In a talking home robot, the microphone must hear the room and not the loudspeaker in the same housing. This piece leads sound from a pinhole in the face to the microphone. Datum: the microphone's axis, with z = 0 on its circuit board.

- Microphone: 4 mm across, 1.5 mm high, soldered to the board.
- Face: a flat seat at z = 3.9, 4.6 mm across. The pinhole flares to 2.5 mm there.
- Seal at both ends, though the stack of parts may vary by a few tenths of a millimetre.
- Nearest neighbour: a light sensor's flange, 1 mm high, 2.87 mm from the axis.
- It is fitted before the board goes in, and must stay on by itself.
- 30,000 a year.

Sound leaks through any gap, so the boot has to stay pressed between board and face. I make it 4.5 mm high for a space of 3.9 mm. That squeezes it by 0.6 mm, or 13%, and takes up the scatter in the stack. Silicone stays soft and springs back after years of this.

The lower bore is 3.75 mm, a quarter of a millimetre under the microphone, so the boot is stretched on and holds itself during assembly. Above it the channel narrows to 2.6 mm, which matches the pinhole's flare and leaves a lip 0.9 mm wide to seal on the face.

The outside tapers from 5.5 mm at the foot to 4.4 mm at the top. The broad foot stands firm; stretched and squeezed, it may touch the sensor's flange, which does no harm. The narrow top fits the seat. The taper also frees it from a simple pressing mould, parted at the foot.

The part in build123d (millimetres):

```python
"""Microphone boot."""

import math
from build123d import *

DRAFT = 0.6
LEDGE_Z = -3.4
MIC_D = 4
MIC_HIGH = 1.5
BOOT_D = 4.4
BOOT_SEAT = 1.5
FACE_BOARD_THICK = 1
Z = Vector(0, 0, 1)


def slope(degrees):
    return math.tan(math.radians(degrees))


def post(d, tip, root, at=(0, 0), draft=DRAFT):
    """A round boss, or the pin that cores a hole: d across at its tip, and wider toward its root."""
    way = math.copysign(1, root - tip)
    plane = Plane((*at, tip), x_dir=(0.6, 0.8, 0), z_dir=Z * way)
    if not draft:
        return Solid.make_cylinder(d / 2, abs(root - tip), plane)
    return Solid.make_cone(d / 2, d / 2 + abs(root - tip) * slope(draft), abs(root - tip), plane)


with BuildPart() as boot:
    high = BOOT_SEAT - LEDGE_Z - FACE_BOARD_THICK + 0.6  # 13% of it is squeezed
    add(post(BOOT_D, high, 0, draft=7))
    add([post(MIC_D - 0.25, MIC_HIGH, 0, draft=0), post(MIC_D - 1.4, high, 0, draft=1)], mode=Mode.SUBTRACT)

result = boot.part
```
